Where a wheel motor's cable comes down the inner face of its nylon foot, it must be held so that tugs do not reach the plug below. The bundle is 5.8 mm across and runs vertically on the foot's centreline; the hold is wanted 60 mm above the axle. The foot's face is flat and 28 mm wide, and an encoder cover reaches up to 32 mm above the axle. Loads are hand tugs only, in dry sand indoors. Each rover has four, and one rover is built a year.

The load is small and the number is four, so a filament print in PETG is enough. It is a bar with round ends, 25 mm long and 10 mm wide, which stays within the 28 mm face.

A groove 5.8 mm wide and 4.8 mm deep, with a round bottom, takes the bundle against the foot. At 7.5 mm thick the bar keeps 2.7 mm behind the groove. It prints on its back with the groove up, so no support is needed.

The groove is shallower than the bundle is thick, so that the bar squeezes the bundle by 1 mm as it seats on the foot. A groove 5.8 mm deep would let the bar seat without squeezing it, and a tug could slide through to the plug.

Two 2.9 mm tapping screws, 15 mm apart, go straight into the nylon. Their 3.2 mm holes leave 3 mm of wall beside the groove, and a 13 mm screw reaches 5.5 mm into the foot.

The part in OpenSCAD (millimetres):

```openscad
// Lead clamp. z = 0 is the face on the foot, and y points up the rover; the origin lies 60 mm above the axle.

$fn = 96;

LEAD_CLAMP_X = 7.5;
LEAD_CLAMP_T = 7.5;
WHEEL_LEAD_D = 5.8;
LEAD_SQUEEZE = 1;  // the groove is this much shallower than the bundle, to grip it

eps = 0.01;

module clamp_body() {
    hull()
        for (x = [-LEAD_CLAMP_X, LEAD_CLAMP_X])
            translate([x, 0, 0])
                cylinder(d = 10, h = LEAD_CLAMP_T);
}

module screw_holes() {
    for (x = [-LEAD_CLAMP_X, LEAD_CLAMP_X])
        translate([x, 0, -eps])
            cylinder(r = 1.6, h = LEAD_CLAMP_T + 2 * eps);
}

module lead_groove() {
    z = WHEEL_LEAD_D - LEAD_SQUEEZE - WHEEL_LEAD_D / 2;
    rotate([90, 0, 0])
        linear_extrude(height = 20, center = true)
            hull()
                for (y = [-z, z])
                    translate([0, y])
                        circle(d = WHEEL_LEAD_D);
}

difference() {
    clamp_body();
    screw_holes();
    lead_groove();
}
```
